A telescopic rail under a patient's forearm has a steel bar sliding in a tube of 13 mm bore, and this part guides the bar's tail. From the bar's shoulder, a spigot of 7.95 mm diameter sticks out 25 mm, with an M4 thread in its end. Drawn right out, the tail presses sideways with about 300 N, and the part's front face must stop against a 5 mm wide key that reaches into the tube to within 4 mm of its axis. The part goes in from the tube's rear end, front face first, after the bar and the key; a block is then bonded and pinned over that end, and screwed down on the elbow's motor drive. No grease is allowed, the rail is moved by hand a few times a day, and 200 are needed a year.

Dry sliding under a light load points to PTFE. Over a diameter of 12.8 mm and a length of 30 mm, 300 N is only 0.8 MPa, which it bears without creeping much.

I turn it from bar as a sleeve closed at one end. The 8 mm bore slips over the spigot for its full 25 mm, so the steel carries the bending and the soft wall of 2.4 mm is only squeezed. The last 5 mm form an end wall, countersunk for an M4 screw that holds the sleeve against the bar's shoulder. A worn sleeve is no quick change: the key bars its way out at the front, so the block must first come off the tube's rear end. Unscrew the block from the drive, which shuts the pin's hole from below and mustn't be heated. Draw the rail right out to keep the heat off the PTFE, drive out the block's pin and heat the bond until it lets go.

The 12.8 mm outside leaves 0.1 mm a side in the tube. The front face is a full ring from 4.5 to 6.4 mm radius, so it meets the key and ends the travel. A chamfer at the tail keeps that edge from scraping the tube when the bar is pushed back in.

CAD program (CadQuery, mm):

```python
"""Rail guide."""

import cadquery as cq

SCREW, CLEAR = 4, 4.5
SINK = 2.24  # ISO 10642 head, in diameters
LEAD_IN = 0.5
GUIDE_D, GUIDE_L, SPIGOT_D, SPIGOT_L = 12.8, 30, 8, 25  # drawn right out, bar and guide keep 57 mm in the tube

guide = (
    cq.Workplane("XY")
    .circle(GUIDE_D / 2)
    .extrude(GUIDE_L)
    .faces(">Z")
    .edges()
    .chamfer(0.8)
    .faces(">Z")
    .workplane()
    .cskHole(CLEAR, SINK * SCREW, 90)
    .faces("<Z")
    .workplane()
    .hole(SPIGOT_D, SPIGOT_L)
    .faces("<Z")
    .edges(cq.selectors.RadiusNthSelector(0))
    .chamfer(LEAD_IN)
)

result = guide
```
